Two of these upright plates, 40 a year, form the sides and skids of an underwater vehicle for pools. Measured from mid-length on the floor (y forward, z up), 10 mm panels pass into each: a 230 mm wing at (18, 232) and tabs of 80 at (70, 25), 60 at (-65, 257) and 36 at (-154, 155), held by M4 screws at y -151 and 172, -20 and 160, -115 and 62, -192 and -116 respectively; a tow bar that brings 100 N has M4 screws at (-192, 132) and (-178, 132), a cable clip an M5 at (-168, 111.5), and 6.8 mm leads pass at (180, 96) and near (-98, 93) and (51, 77). Thrusters on four M3 screws in a 19 mm square at (±180, 276) push 40 N up or down, 55 mm out from the outer face, while two level 66 mm water jets at 45 degrees cross that face at (52, 172) and (-16, 172) and must pass freely.

The plate stands on tiles and lives in pool water, so I rout it from 10 mm HDPE, the panels' own thickness. It cannot corrode and is lighter than water.

At 45 degrees a 66 mm jet is 93 mm long on the plate. The two jets together span y -63 to 99, so one window of 170 × 84, centred at (18, 170), passes both. Two lower windows of 110 × 56, centred at (±70, 76), let in the other two leads. Between the large window and the wing's slot, 14.65 mm of plate remains.

The slots are 10.7 high, 0.3 over the thickest panels. Their round ends lie beyond the tabs' length, so square tab corners go in and the router needs no corner work. HDPE sheet sold as 10 mm may measure up to 10.4, which is 0.1 too thick for a slot of 10.3. In slots of 10.7 a panel of just 10 has 0.7 of play, so measure the panels' sheet before routing and enter its thickest reading as `PANEL_T`: the slots then come out 0.3 over it.

A thruster's 40 N at 55 mm is 2.2 N m, or 58 N on each of two screws 19 mm from the other pair. Wide washers can carry that on HDPE.

The foot is flat for 364, and the plate widens to 424 at 60 mm up. That flank is steep; it is the 14 mm rounding at its bottom that lets the skids' ends ride over tile edges.

CAD program (CadQuery, mm):

```python
"""Side plate. Drawn flat: its x is the vehicle's y, its y the vehicle's z."""

import cadquery as cq

SIDES = (-1, 1)  # signs, for the corners below
CORNERS = [(side, end) for end in (1, -1) for side in SIDES]  # signs of the four corners of a thruster's screw square
CLEAR = {2: 2.4, 2.2: 2.5, 2.5: 2.9, 3: 3.4, 4: 4.5, 5: 5.5, 6: 6.6}  # clearance holes
AXIS_Z = 232  # the middle of the wing's thickness
SHEET_T = 10
PANEL_T = 10.4  # the thickest that 10 mm sheet may be; before routing, enter the thickest reading of the panels' sheet
PLATE_L, PLATE_H, PLATE_R = 424, 310, 24
SKID_L, SKID_RISE = 384, 60
WING_Y = 18
WING_L = 230
WASH_WINDOW = (WING_Y, 170, 170, 84)  # y, z, length, height: the level thrusters blow through it
LOW_WINDOWS = [(end * 70, 76, 110, 56) for end in (-1, 1)]
WINDOW_R = 14
SLOT_PLAY = 0.3
LEAD_HOLE_D, LEAD_HOLE_Z = 20, 96  # for the front upright thrusters' leads
CLIP_Y = -168
CLIP_Z = 96
CLIP_SCREW = 15.5
DECK_BOLTS = (-151, 172)
TOP_SHELF_Z = 257
TOP_SHELF_BOLTS = (-115, 62)
LOW_SHELF_Z = 155
LOW_SHELF_BOLTS = (-192, -116)
TOP_SHELF_TAB, LOW_SHELF_TAB = (-65, 60, 3), (-154, 36, SHEET_T)  # y, length, reach into the plate
FLOOR_Y = 70
FLOOR_Z = 25
FLOOR_TAB = 80
FLOOR_BOLTS = (-90, 90)
TOW_Y = -185
TOW_Z = 132
TOW_SCREWS = (-7, 7)
FOOT_HOLES = 19
UPRIGHT_Y, UPRIGHT_Z = 180, 276
FOOT_SPOTS = [(a * FOOT_HOLES / 2, b * FOOT_HOLES / 2) for a, b in CORNERS]
PANEL_BOLTS = [(y, z) for ys, z in (([FLOOR_Y + y for y in FLOOR_BOLTS], FLOOR_Z), (DECK_BOLTS, AXIS_Z), (LOW_SHELF_BOLTS, LOW_SHELF_Z), (TOP_SHELF_BOLTS, TOP_SHELF_Z)) for y in ys]
TOW_BOLTS = [(TOW_Y + y, TOW_Z) for y in TOW_SCREWS]

half = [(SKID_L / 2, 0), (PLATE_L / 2, SKID_RISE), (PLATE_L / 2, PLATE_H)]
plate = (
    cq.Workplane("XY")
    .polyline(half + [(-y, z) for y, z in reversed(half)])
    .close()
    .extrude(SHEET_T)
    .edges("|Z")
    .edges("not >Y")
    .fillet(WINDOW_R)
    .edges("|Z and >Y")
    .fillet(PLATE_R)
)

for y, z, length, height in (WASH_WINDOW, *LOW_WINDOWS):
    window = cq.Workplane("XY").center(y, z).rect(length, height).extrude(SHEET_T).edges("|Z").fillet(WINDOW_R)
    plate = plate.cut(window)

slot_h = PANEL_T + SLOT_PLAY
for z, y, length, *_ in ((AXIS_Z, WING_Y, WING_L), (FLOOR_Z, FLOOR_Y, FLOOR_TAB), (TOP_SHELF_Z, *TOP_SHELF_TAB), (LOW_SHELF_Z, *LOW_SHELF_TAB)):  # for the wing and the tabs
    plate = plate.cut(cq.Workplane("XY").center(y, z).slot2D(length + slot_h, slot_h).extrude(SHEET_T))

for spots, diameter in (
    (PANEL_BOLTS + TOW_BOLTS, CLEAR[4]),
    ([(CLIP_Y, CLIP_Z + CLIP_SCREW)], CLEAR[5]),
    ([(end * UPRIGHT_Y + a, UPRIGHT_Z + b) for end in (-1, 1) for a, b in FOOT_SPOTS], CLEAR[3]),
    ([(UPRIGHT_Y, LEAD_HOLE_Z)], LEAD_HOLE_D),
):
    plate = plate.faces(">Z").workplane(origin=(0, 0, 0)).pushPoints(spots).hole(diameter)

result = plate
```
